At the end of a robot's boom, a clamp that holds a water lance has to tilt and be locked by hand tools. Design the end piece that carries it.

The boom is a carbon tube, 45 mm outside and 39 mm inside. The clamp has a flat tongue, 19.96 mm thick, with a 10.2 mm cross hole for an M10 × 55 screw and locknut. The hole's axis lies 58 mm beyond the tube's end. The tongue's heel reaches 18 mm back from that axis and must find a stop there when the lance is upright. Beyond the tongue, 22 mm in front of the axis, the clamp widens to 36 mm and is 52 mm high. It should be able to tilt outward by about 20°.

The jet pushes the lance with 390 N, 95 mm beyond the tube's end, at right angles to the boom. Everything is wet and salty. We build 60 a year.

Carbon tube takes threads and cross holes badly, so the piece is bonded in. Its plug is 38.8 mm across, which leaves a 0.1 mm glue gap, and 60 mm long. The jet's 390 N × 95 mm = 37 N m is small for that length. A 25 mm bore lightens the plug.

The piece is turned from 6061 bar. Outside the tube it starts at 45 mm, flush with it, and widens to 50 mm. Milling then cuts a 20 mm slot and two outer flats 40 mm apart, which leaves cheeks 10 mm thick. The M10 screw draws them onto the tongue, and its head and nut sit on the flats.

Bare aluminium corrodes quickly against carbon in salt water, which would lift the bond, and the fork's shoulder faces the tube's cut fibres. So the piece is anodised after milling and before it is bonded. Plug and shoulder are kept out of the sealing bath, because glue holds better on the open layer. The slot's 20 mm holds after anodising, as the tongue has only 0.04 mm of play. The glue is an epoxy with glass beads of 0.05 mm, and it covers the shoulder and the tube's end as well as the plug. The beads keep the aluminium off the fibres while it sets.

The slot's floor lies 18 mm behind the screw's axis, so the heel rests on it when the lance is upright. The cheeks end 15 mm in front of the axis. There the clamp's wide part meets them after about 23° of outward tilt, so the fork's own faces set both ends of the range.

The model, in CadQuery:

```python
"""Tip fork."""

import cadquery as cq

LEAD = 0.5                          # lead-in chamfer of seats and spigots
BOOM_D = 45
BOOM_BORE = 39
GLUE_GAP = 0.1
FORK_D, FORK_PLUG, FORK_SLOT, FORK_FLATS, FORK_ROOT, FORK_END, TILT_AT = 50, 60, 20, 40, 40, 73, 58

r = BOOM_BORE / 2 - GLUE_GAP
fork = (                                                # anodised, then bonded: glue covers plug, shoulder and the tube's end
    cq.Workplane("XZ")
    .polyline([
        (0, -10),
        (12.5, -10),
        (12.5, -FORK_PLUG + LEAD),
        (12.5 + LEAD, -FORK_PLUG),
        (r - 1, -FORK_PLUG),
        (r, -FORK_PLUG + 1),
        (r, 0),
        (BOOM_D / 2, 0),
        (FORK_D / 2, 20),
        (FORK_D / 2, FORK_END - 2),
        (FORK_D / 2 - 2, FORK_END),
        (0, FORK_END),
    ])
    .close()
    .revolve(360, (0, 0, 0), (0, 1, 0))
)

slot = (
    cq.Workplane("XY", origin=(0, 0, FORK_ROOT))
    .rect(2 * FORK_D, FORK_SLOT)
    .extrude(FORK_END - FORK_ROOT)
)
flats = (
    cq.Workplane("XY", origin=(0, 0, FORK_ROOT))
    .pushPoints([(0, -(FORK_FLATS + FORK_D) / 2), (0, (FORK_FLATS + FORK_D) / 2)])
    .rect(2 * FORK_D, FORK_D)
    .extrude(FORK_END - FORK_ROOT)
)
tilt_hole = (
    cq.Workplane("XZ", origin=(0, 0, TILT_AT))
    .circle(10.2 / 2)
    .extrude(FORK_D, both=True)
)

result = fork.cut(slot).cut(flats).cut(tilt_hole)
```
